This lengthwise member of a tracked carrier's frame joins two cross members, 50 mm square, whose facing sides are 495 mm apart and whose tops are 190 mm above the ground. Measured from its front end, a bed post 50 mm square stands on it at 170 mm and presses down with 2.1 kN. A battery tray's 3 mm flange lies flat on its top and is held by M6 bolts from above, at 255, 330 and 405 mm; tray and battery hang there, about 30 kg shared with a second member. Nothing may reach below 140 mm from the ground. It gets wet and muddy, and 600 are made a year.

A post load between two supports makes this a short beam. I use S235 box tube, 50 × 50 × 2.5 mm, sawn square at 495 mm, so that it meets the cross members face to face and stays level with them at top and bottom. The post bends it with 2,100 × 170 × 325 / 495 = 234 N m, and about 6.8 cm³ of section modulus keeps that to 35 MPa.

The tray's bolts need threads in a wall only 2.5 mm thick, and once the ends are welded nobody can reach inside. So the top wall gets three 9 mm holes for M6 blind rivet nuts. Each hole is countersunk to 11 mm, so that the nut's head lies flush and the tray's flange rests on the tube itself. The holes go through the top wall only; the bottom stays whole.

The part in FreeCAD (millimetres):

```python
"""Rail, along z from its front end; its top faces +x."""

import FreeCAD as App
import Part
from FreeCAD import Vector

X = Vector(1, 0, 0)
SIDES = (-1, 1)
FRAME_TUBE = (50, 50, 2.5, 5)
CROSS_Y = (285, 830)
RAIL_Y = CROSS_Y[0] + FRAME_TUBE[0] / 2
RAIL_L = CROSS_Y[1] - CROSS_Y[0] - FRAME_TUBE[0]
NUT_HOLE = 9
NUT_SINK = 11
BEARER_Y = (255, 480, 800)
HATCH_Y, BAY_STEP = BEARER_Y[2], BEARER_Y[2] - BEARER_Y[1]
BAY_Y = [HATCH_Y + k * BAY_STEP / 2 for k in SIDES]
BATTERY_Y = BAY_Y[0]
TRAY_BOLT_Y = (-75, 0, 75)


def rounded_bar(w, h, corner, length):
    """A bar along z from the origin, its long edges rounded."""
    bar = Part.makeBox(w, h, length, Vector(-w / 2, -h / 2, 0))
    return bar.makeFillet(corner, [e for e in bar.Edges if e.BoundBox.ZLength > length / 2])


w, h, wall, corner = FRAME_TUBE
tube = rounded_bar(w, h, corner, RAIL_L).cut(rounded_bar(w - 2 * wall, h - 2 * wall, corner - wall, RAIL_L))

for y in TRAY_BOLT_Y:
    at = Vector(w / 2, 0, BATTERY_Y + y - RAIL_Y)
    tube = tube.cut(Part.makeCylinder(NUT_HOLE / 2, wall + 2, at + X, -X))
    tube = tube.cut(Part.makeCone(NUT_SINK / 2, NUT_HOLE / 2, (NUT_SINK - NUT_HOLE) / 2, at, -X))

result = tube
Part.show(result)
```
